Spray water must stay out of the sensor room at the back of a motor. This seal lies between a machined plate and a die-cast cover.
- Both faces are 74 mm square with 5 mm corner cuts.
- The cover's wall is 2.5 mm thick at its mouth. In each corner it widens into a screw column that reaches 12.3 mm in from both sides.
- Four collars, 6 mm across, stand round the cover's screws at (±30.5, ±30.5) mm. They land on the plate and leave a gap of 2 mm.
- Screws with sealing rings 8 mm across stand on the plate at (±29.5, ±19) mm.
- The cast face is not machined and varies by some tenths of a millimetre.
- Up to 110 °C; IP65; 2,000 a year.

A rough cast face and light screws call for a soft seal. I use closed-cell silicone sponge, which bears the heat and soaks up no water. At 3 mm it is squeezed by a third in the 2 mm gap, so a few tenths of scatter in the casting still leave it pressed.

Flat sheet and a steel-rule die suit the quantity. The outside follows the two faces. The rim is 3.25 mm wide, a little more than the cover's wall, so the wall stays on foam if the cover sits slightly off centre. It cannot be much wider, as the screws' sealing rings lie only 0.25 mm inside it.

In the corners the foam broadens round the screws. The holes are 6.3 mm, which lets the collars pass and touch metal.

The model, in build123d:

```python
"""Cover gasket."""

from build123d import *

GASKET = 3
STOP_D = 6
STOP_PLAY = 0.3
COVER = 74
COVER_CHAMFER = 5
COVER_SCREW = 30.5
COVER_BOSS = 5.8
WALL = 2.5


def corners(across, along, at=0):
    return [(i * across / 2, at + j * along / 2) for i, j in ((1, 1), (-1, 1), (-1, -1), (1, -1))]


def cut_square(side, corner):
    with BuildSketch() as square:
        Rectangle(side, side)
        chamfer(square.vertices(), corner)
    return square.sketch


COVER_HOLES = corners(2 * COVER_SCREW, 2 * COVER_SCREW)


def room_outline(across, along, column, wall=WALL):
    """The mouth of a cast box, with a screw column in each corner."""
    with BuildSketch() as room:
        Rectangle(across - 2 * wall, along - 2 * wall)
        with Locations(corners(across, along)):
            RectangleRounded(2 * column, 2 * column, column / 2, mode=Mode.SUBTRACT)
        fillet(room.vertices().filter_by(lambda v: abs(v.X) > across / 2 - wall - 0.1 or abs(v.Y) > along / 2 - wall - 0.1), 1.6)
    return room.sketch


COVER_COLUMN = COVER / 2 - COVER_SCREW + COVER_BOSS

with BuildPart() as gasket:
    with BuildSketch():
        add(cut_square(COVER, COVER_CHAMFER))
        add(room_outline(COVER - 1.5, COVER - 1.5, COVER_COLUMN - 1), mode=Mode.SUBTRACT)
        with Locations(COVER_HOLES):
            Circle((STOP_D + STOP_PLAY) / 2, mode=Mode.SUBTRACT)
    extrude(amount=GASKET)

result = gasket.part
```
